Background: the flat deck of a hand-pushed welding cart needs a low rim along each side, so that tools and leads don't slide off. The same rim takes a lashing strap when the cart travels by van.

Requirements, with lengths from the deck's front edge:
- Stands upright on the deck's 3 mm steel top, 245 from the middle. The deck's front corners are cut off at a slant, so on this line the deck begins at about 57.
- Guards the deck from there to at least 800.
- Under the deck a steel box beam, 51 wide and 25 high, is welded across from side to side, 87 to 137 from the front edge.
- Strap 25 wide and 2 thick, passed through between 50 and 200. It pulls outward and down with 1 kN.
- People reach over it: at most 80 high, with no corners that catch a sleeve.
- 400 a year, one pattern for both sides.

A flat plate does all of this, so I cut it by laser from S235 and weld it upright to the deck. It is 806 long and 56 high.

The strap sets the thickness. Its slot is 26 high and 20 wide, with round ends, so the strap passes through on edge. It then bunches a little as it loops round the strip above the slot, some 50 above the deck. A 1 kN outward pull there bends about 110 of the plate's foot: 50 N m over 415 mm³ is 120 MPa in 4.76 plate. In 3.04 sheet it would be about 295, past yield.

The slot's centre is 52 from the plate's front end and 109 from the deck's front edge. That is over the cross beam, which takes the strap's 50 N m; the 3 mm deck alone could yield, as the thinner sheet would.

The front end stands at the slanted deck edge, 57 from the deck's front edge. A plate that began at 25 would stand 32 past the slant, and its square lower corner would hang free there and could catch a sleeve. The deck's edge is bent down, so a small gap opens under the plate's first 7. The weld must fill it and run round the end, so that no corner is left free.

Toward the rear the top slopes from 56 down to 8 over the last 90, and the upper corners have radii of 6 to 30, so nothing hooks on them. The cut edges are broken by 0.3 for hands and for the paint. The plate is flat and symmetrical through its thickness, so one pattern serves both sides.

The model, in CadQuery:

```python
"""Cheek. Rim plate along the deck, with a slot for a lashing strap; x runs toward the rear from the plate's front end, which is 57 behind the deck's front edge, and y runs up from the deck's top."""

import cadquery as cq

CHEEK_T = 4.76
EDGE_BREAK = 0.3  # on the cut edges of large pieces that a hand meets; small ones are tumbled
CHEEK_YS = (-86, 720)  # front and rear ends, from a line 143 behind the deck's front edge
CHEEK_H = 56

length = CHEEK_YS[1] - CHEEK_YS[0]
rounded = [(length, 8, 6), (length - 90, CHEEK_H, 30), (24, CHEEK_H, 10), (0, 18, 10)]  # x, y, radius

cheek = (
    cq.Workplane("XY")
    .polyline([(0, 0), (length, 0)] + [(x, y) for x, y, _ in rounded])
    .close()
    .extrude(CHEEK_T)
)
for x, y, radius in rounded:
    cheek = cheek.edges(cq.selectors.NearestToPointSelector((x, y, CHEEK_T / 2))).fillet(radius)

slot = cq.Workplane("XY").center(52, 30).slot2D(26, 20, 90).extrude(CHEEK_T)
cheek = cheek.cut(slot)

cheek = cheek.faces("|Z").edges().chamfer(EDGE_BREAK)

result = cheek
```
